A forearm rolls on a steel tube that comes out of a housing's nose. Its inner end runs in a reducer's own bearing; this part holds the outer support and keeps dirt out.

Measured forward from the nose face:
- Nose: 182 outside, bore 138 H7, eight M6 threads on a 162 circle. The reducer's turning output, 104 in diameter, ends 16 inside.
- Tube: 100 in diameter, with a 150 flange that begins at 34 and turns. When the joint stands at zero, a dimple in the flange's rim is at the top, midway between two of the nose's threads; the collar needs one to match.
- To be held: a ball bearing 100 × 125 × 13 and, outside it, a lip seal 100 × 125 × 12.
- Radial load at the bearing: about 6 kN from weight, 17 kN at peak.
- Grinding dust and splashes. 400 a year.

Bearing and seal share one 125 mm bore, 26 mm deep for their 25 mm together. The bearing's outer ring is pressed in, and a steel collar expands with it, so the fit holds when the joint warms up. That settles C45, turned from hollow bar, which wastes little on a ring.

A spigot 138 mm in diameter and 6 mm long centres the collar in the nose and stays 10 mm clear of the reducer's output. The bearing stands against a shoulder with a 117 mm bore, well off the 100 mm tube.

The collar reaches 30 mm forward, which leaves 4 mm to the turning flange. Its outside is 180 mm, just within the nose. Eight M6 heads are sunk flush, so none comes near the flange. At 17 kN the seat bears only 17,000 / (125 × 13) = 10 MPa.

The part in build123d (millimetres):

```python
"""Roll collar. Z runs forward along the tube's axis, with the nose face at z = 290; +Y is up."""

import math
from collections import namedtuple
from build123d import *

TOP = Plane.XY
STOCK = 3
LEAD_IN = 0.5
PILOT_PLAY = 0.02
TIGHT = 0.01
END_PLAY = 0.1
DRILL_POINT = 140
Metric = namedtuple("Metric", "pitch core clear head key counterbore")
METRIC = {3: Metric(0.5, 2.5, 3.4, 5.5, 2.5, 6.5), 4: Metric(0.7, 3.3, 4.5, 7, 3, 8), 5: Metric(0.8, 4.2, 5.5, 8.5, 4, 10), 6: Metric(1, 5, 6.6, 10, 5, 11),
          8: Metric(1.25, 6.8, 9, 13, 6, 15), 10: Metric(1.5, 8.5, 11, 16, 8, 18), 12: Metric(1.75, 10.2, 13.5, 18, 10, 20), 16: Metric(2, 14, 17.5, 24, 14, 26)}
Wave = namedtuple("Wave", "length flange thick case_circle case_screw case_count output output_circle output_count bore")
WAVE_32 = Wave(44, 138, 14, 124, 5, 12, 104, 68, 12, 50)
Bearing = namedtuple("Bearing", "bore outside width")
RING_BEARING = Bearing(100, 125, 13)
housed = lambda bearing: bearing.outside - TIGHT * (2 if bearing.outside > 50 else 1)


def polar(radius, angle):
    return radius * math.cos(math.radians(angle)), radius * math.sin(math.radians(angle))


def bolt_circle(diameter, count, first=0, at=(0, 0)):
    return [(at[0] + x, at[1] + y) for x, y in (polar(diameter / 2, first + 360 * k / count) for k in range(count))]


def rectangle(x0, x1, y0, y1, radius=0):
    return [(x0, y0, radius), (x1, y0, radius), (x1, y1, radius), (x0, y1, radius)]


def turns(points):
    """Each corner of an anticlockwise outline: its place, the ways in and out, the angle turned and its radius."""
    for before, here, after in zip(points[-1:] + points[:-1], points, points[1:] + points[:1]):
        spot = Vector(*here[:2])
        into, out = (spot - Vector(*before[:2])).normalized(), (Vector(*after[:2]) - spot).normalized()
        yield spot, into, out, math.atan2(into.cross(out).Z, into.dot(out)), here[2] if len(here) > 2 else 0


def inset(points, distance):
    moved = []
    for spot, into, out, angle, radius in turns(points):
        new = spot + Vector(0, 0, 1).cross(into + out).normalized() * (distance / math.cos(angle / 2))
        moved.append((new.X, new.Y, max(radius - distance * (1 if angle > 0 else -1), 2) if radius else 0))
    return moved


def roundings(points):
    """Start, middle and end of each corner's arc."""
    for spot, into, out, angle, radius in turns(points):
        run = radius * math.tan(abs(angle) / 2)
        middle = spot + (out - into).normalized() * (radius / math.cos(angle / 2) - radius) if radius else spot
        yield spot - into * run, middle, spot + out * run


def outline(points, z=0, side=TOP):
    arcs = [[side.from_local_coords(p + Vector(0, 0, z)) for p in arc] for arc in roundings(points)]
    edges = []
    for (start, middle, end), (following, _, _) in zip(arcs, arcs[1:] + arcs[:1]):
        if (end - start).length > 1e-4:
            edges.append(Edge.make_three_point_arc(start, middle, end))
        if (following - end).length > 1e-4:
            edges.append(Edge.make_line(end, following))
    return Wire(edges)


def edges_at(shape, side, z):
    return [e for e in shape.edges() if all(abs(side.to_local_coords(e @ t).Z - z) < 1e-3 for t in (0, 0.4, 1))]


def prism(points, z0, z1, side=TOP, draft=0, edge=0):
    """An outline drawn from z0 to z1, narrowing by the draft, with the far edge rounded."""
    if draft:
        solid = Solid.make_loft([outline(points, z0, side), outline(inset(points, abs(z1 - z0) * math.tan(math.radians(draft))), z1, side)], True)
    else:
        solid = Solid.extrude(Face(outline(points, z0, side)), side.z_dir * (z1 - z0))
    return solid.fillet(edge, edges_at(solid, side, z1)) if edge else solid


def spun(profile, side=TOP, at=(0, 0)):
    """An anticlockwise (radius, z) outline turned about the side's z."""
    centre = side.from_local_coords((*at, 0))
    return Solid.revolve(Face(outline(profile, 0, Plane(centre, side.x_dir, -side.y_dir))), 360, Axis(centre, side.z_dir))


def disc(d, z0, z1, side=TOP, at=(0, 0), draft=0, edge=0):
    far = d / 2 - abs(z1 - z0) * math.tan(math.radians(draft))
    profile = [(0, z0), (d / 2, z0), (far, z1, edge), (0, z1)]
    return spun(profile if z1 > z0 else profile[::-1], side, at)


def ring(inner, outer, z0, z1, side=TOP):
    return spun(rectangle(inner / 2, outer / 2, z0, z1), side)


Skim = namedtuple("Skim", "floor")  # the whole side is faced
Bore = namedtuple("Bore", "d floor top at seat", defaults=((0, 0), False))  # a seat is finished to H7 and has a lead-in
Land = namedtuple("Land", "inner outer floor top at seat", defaults=((0, 0), False))  # a ring cut round a spigot
Pocket = namedtuple("Pocket", "points floor top")
Slot = namedtuple("Slot", "points floor top")  # a cored opening whose walls are milled
Groove = namedtuple("Groove", "d floor top at")  # in a bore
Rebate = namedtuple("Rebate", "points floor top width")  # a step round the outside of an outline
Holes = namedtuple("Holes", "d points top depth tap thread counterbore sunk countersink ream", defaults=(0, 0, 0, 0, 0, False))


def clear(size, points, top, depth, sunk=0):
    return Holes(METRIC[size].clear, points, top, depth + 1, counterbore=METRIC[size].counterbore if sunk else 0, sunk=sunk)


def clip_groove(clip, z, at=(0, 0)):
    return Groove(clip.groove, z - END_PLAY / 2, z + clip.thick + END_PLAY / 2, at)


def zero_mark(at, top):
    """One of two dimples that line up when a joint stands at zero."""
    return Holes(3, [at], top, 1.5)


def hole_profile(h):
    mouth = h.top + STOCK
    steps = [(0, h.top - h.depth - h.d / 2 / math.tan(math.radians(DRILL_POINT / 2))), (h.d / 2, h.top - h.depth)]
    if h.tap:
        steps += [(h.d / 2, h.top - h.thread), (h.tap / 2, h.top - h.thread)]
    if h.counterbore:
        steps += [(steps[-1][0], h.top - h.sunk), (h.counterbore / 2, h.top - h.sunk)]
    if h.countersink:
        steps += [(h.d / 2, h.top - (h.countersink - h.d) / 2), (h.countersink / 2 + 1, h.top + 1)]
    return steps + [(steps[-1][0], mouth), (0, mouth)]


def cutters(side, cut):
    """What one feature takes away."""
    if isinstance(cut, Skim):
        return [prism(rectangle(-1000, 1000, -1000, 1000), cut.floor, cut.floor + 30, side)]
    if isinstance(cut, Bore):
        r = cut.d / 2
        mouth = [(r, cut.top - LEAD_IN), (r + LEAD_IN + 0.2, cut.top + 0.2), (0, cut.top + 0.2)] if cut.seat else [(r, cut.top), (0, cut.top)]
        return [spun([(0, cut.floor), (r, cut.floor), *mouth], side, cut.at)]
    if isinstance(cut, Land):
        r = cut.inner / 2
        nose = [(r - LEAD_IN - 0.2, cut.top + 0.2), (r, cut.top - LEAD_IN)] if cut.seat else [(r, cut.top + 0.2)]
        return [spun([(r, cut.floor), (cut.outer / 2, cut.floor), (cut.outer / 2, cut.top + 0.2), *nose], side, cut.at)]
    if isinstance(cut, Groove):
        return [disc(cut.d, cut.floor, cut.top, side, cut.at)]
    if isinstance(cut, (Pocket, Slot)):
        return [prism(cut.points, cut.floor, cut.top, side)]
    if isinstance(cut, Rebate):
        return [prism(inset(cut.points, -cut.width), cut.floor, cut.top + 1, side) - prism(cut.points, cut.floor - 1, cut.top + 2, side)]
    return [spun(hole_profile(cut), side, at) for at in cut.points]


def machine(sides):
    """Cuts the features of each side out of the part that is being built."""
    for side, cuts in sides:
        for cut in cuts:
            add(cutters(side, cut), mode=Mode.SUBTRACT)


Turned = namedtuple("Turned", "start outside inside edge clips", defaults=((), LEAD_IN, ()))  # steps of (diameter, z at which it ends); clips: (size, z)


def turned_profile(piece):
    """The half section, with each outside corner chamfered; a step too low for that is a short cone."""
    def stairs(steps):
        starts = [piece.start] + [z for _, z in steps]
        return [p for (d, z), z0 in zip(steps, starts) for p in ((d / 2, z0), (d / 2, z))]

    corners = stairs(piece.outside) + stairs(piece.inside or [(0, piece.outside[-1][1])])[::-1]
    profile = []
    for k, (spot, into, out, angle, _) in enumerate(turns(corners)):
        sides = (-into, corners[k - 1]), (out, corners[(k + 1) % len(corners)])
        ends = [spot + way * piece.edge for way, neighbour in sides if math.dist(corners[k], neighbour) > 1.6 * piece.edge]
        profile += [(p.X, p.Y) for p in (ends if angle > 0 and spot.X > 0 else [spot])]
    return profile


def turned_piece(piece, *sides):
    with BuildPart() as part:
        add(spun(turned_profile(piece)))
        for clip, z in piece.clips:
            add(ring(clip.groove, clip.d + 1, *clip_groove(clip, z)[1:3]), mode=Mode.SUBTRACT)
        for group in sides:
            machine(group)
    return part.part


NOSE = 182
NOSE_FACE = 290
NOSE_HOLES = bolt_circle(162, 8, 22.5)
COLLAR_FACE = 320
ROLL_RACE = 294
ROOT = 150
ROLL_COLLAR = Turned(NOSE_FACE - 6, [(WAVE_32.flange - PILOT_PLAY, NOSE_FACE), (NOSE - 2, COLLAR_FACE)], [(RING_BEARING.outside - 8, ROLL_RACE), (housed(RING_BEARING), COLLAR_FACE)])
ROLL_COLLAR_SIDES = [(TOP, [clear(6, NOSE_HOLES, COLLAR_FACE, COLLAR_FACE - NOSE_FACE, 6.5), zero_mark((0, ROOT / 2 + 7), COLLAR_FACE)])]

result = turned_piece(ROLL_COLLAR, ROLL_COLLAR_SIDES)
```
